A rotor with three open pockets carries kibble to a drop hole. Without a cover over the hole, food from the hopper would run straight through. We need that cover, and it must level each pocket without cutting or jamming pieces of 8 to 12 mm.

Datum: rotor axis and its flat top, with +x toward the hole. The pockets are 16 mm across, centred on radius 24. The hole is 18 mm wide and 20 mm long, centred on radius 25. A stirring cone rises from radius 13 in the middle. The hopper's wall has a radius of 35.7 mm at height 0, 34.8 at 8, 33.2 at 15 and 31 at 21. Its ceiling is at 29. Two pegs hang from the ceiling down to 14.6. They are 3.2 mm thick, on radius 23.5, at ±20° from +x.

The rotor turns both ways at 15 rpm and can push about 6 N at a pocket. Food contact, washed by hand, 50,000 a year.

A rigid edge would shear any piece that stands proud of its pocket, so the wiper is soft: food-safe silicone, pressed in one piece.

It spans 80° about the hole. At radius 24 its sides lie 15 mm from the middle, so a 16 mm pocket is fully roofed when it stands over the hole. The roof is 1.7 mm thick, or 1.8 mm measured upright, and rises outward at 20°.

At each side hangs a flap, 2.4 mm thick and at least 11.5 mm high, 0.5 mm above the rotor. A 1 mm slit frees it from the inner wall. It sweeps loose kibble aside and folds over a piece that sticks up. Both flaps are alike, because the rotor also reverses. Whether they fold within 6 N is to be tested.

The inner wall starts at radius 13.8, just clear of the cone, and the outline stays 0.6 mm off the hopper's wall. Two sockets with 2.6 mm holes stretch over the 3.2 mm pegs and reach up to the ceiling, so the wiper pulls off for washing and cannot ride up in use.

The model, in CadQuery:

```python
"""Wiper. Heights count from the ground under the toy; the rotor's flat top is at ROTOR_Z, 92.1."""

import math
import cadquery as cq

DRAFT = 1
FOOT_TOP_Z = 74
SPIGOT_Z = 78.3
BAYONET_R = 38
FLOOR_R = 36.9
FLOOR_T = 1.8
FLOOR_Z = SPIGOT_Z + FLOOR_T
ROTOR_T = 12
ROTOR_Z = FLOOR_Z + ROTOR_T
WIPER_Z, WIPER_HALF_ANGLE, WIPER_RISE, WIPER_INNER_R, WIPER_T = ROTOR_Z + 0.5, 40, 20, 13.8, 1.8
FLAP_H, FLAP_T, FLAP_SLIT = 11.5, 2.4, 1  # free flaps: they sweep loose food, and fold over a piece that stands proud of its pocket
PEG_D, PEG_R, PEG_ANGLE, PEG_Z = 3.2, 23.5, 20, 106.2
HOPPER_INSIDE = [(36.4, FLOOR_Z + 0.2), (35.7, 92), (34.8, 100), (33.2, 107), (31, 113.5), (29.9, 116.5), (27.4, 121)]


def tan(degrees):
    return math.tan(math.radians(degrees))


def polar(radius, degrees):
    return radius * math.cos(math.radians(degrees)), radius * math.sin(math.radians(degrees))


def turned(*path):
    """The solid that a section sweeps about z."""
    return cq.Workplane("XZ").polyline(path).close().revolve(360, (0, 0), (0, 1))


def pin(d, z0, z1, draft=DRAFT):
    """A round boss, d across at z0 and drafted toward z1."""
    return turned((0, z0), (d / 2, z0), (d / 2 - abs(z1 - z0) * tan(draft), z1), (0, z1))


def bore(d, z0, z1, lead=0.3, draft=0.6):
    """A cored hole from z0 to z1, d across at half its depth, with a lead-in at z0."""
    taper = abs(z1 - z0) / 2 * tan(draft)
    return turned((0, z0), (d / 2 + taper + lead, z0), (d / 2 + taper, z0 + math.copysign(lead, z1 - z0)), (d / 2 - taper, z1), (0, z1))


def roof_z(r):
    """The height of the underside of the wiper's roof."""
    return WIPER_Z + FLAP_H + (r - WIPER_INNER_R - WIPER_T) * tan(WIPER_RISE)


def hopper_room(less):
    """The room in the hopper, less a gap to its wall."""
    wall = [(r - less, z) for r, z in HOPPER_INSIDE]
    return (
        cq.Workplane("XZ")
        .moveTo(0, FOOT_TOP_Z)
        .lineTo(BAYONET_R - less, FOOT_TOP_Z)
        .lineTo(*wall[0])
        .spline(wall[1:], includeCurrent=True)
        .lineTo(0, HOPPER_INSIDE[-1][1])
        .close()
        .revolve(360, (0, 0), (0, 1))
    )


inner_r, flap_r, ceiling = WIPER_INNER_R + WIPER_T, WIPER_INNER_R + WIPER_T + FLAP_SLIT, HOPPER_INSIDE[-1][1]

brow = (WIPER_INNER_R + 0.2, roof_z(WIPER_INNER_R) + WIPER_T)
roof = (
    cq.Sketch()
    .polygon([
        (WIPER_INNER_R, WIPER_Z),
        (inner_r, WIPER_Z),
        (inner_r, roof_z(inner_r)),
        (FLOOR_R, roof_z(FLOOR_R)),
        (FLOOR_R, roof_z(FLOOR_R) + WIPER_T),
        brow,
        (WIPER_INNER_R, WIPER_Z),
    ])
    .vertices(cq.selectors.NearestToPointSelector((*brow, 0)))
    .fillet(1)
)
wiper = (
    cq.Workplane("XZ")
    .placeSketch(roof)
    .revolve(2 * WIPER_HALF_ANGLE, (0, 0), (0, 1))
    .rotate((0, 0, 0), (0, 0, 1), -WIPER_HALF_ANGLE)
)

for side in (-1, 1):
    flap = (
        cq.Workplane("XZ")
        .polyline([(flap_r, WIPER_Z), (FLOOR_R, WIPER_Z), (FLOOR_R, roof_z(FLOOR_R) + 1), (flap_r, roof_z(flap_r) + 1)])
        .close()
        .extrude(side * FLAP_T)
        .rotate((0, 0, 0), (0, 0, 1), side * WIPER_HALF_ANGLE)
    )
    wiper = wiper.union(flap)

wiper = wiper.intersect(hopper_room(0.6))

for side in (-1, 1):
    place = (*polar(PEG_R, side * PEG_ANGLE), 0)
    wiper = wiper.union(pin(PEG_D + 3.4, PEG_Z, ceiling).translate(place))
    wiper = wiper.cut(bore(PEG_D - 0.6, ceiling, PEG_Z, 0.5).translate(place))  # stretched over the peg; the rotor then traps it

result = wiper
```
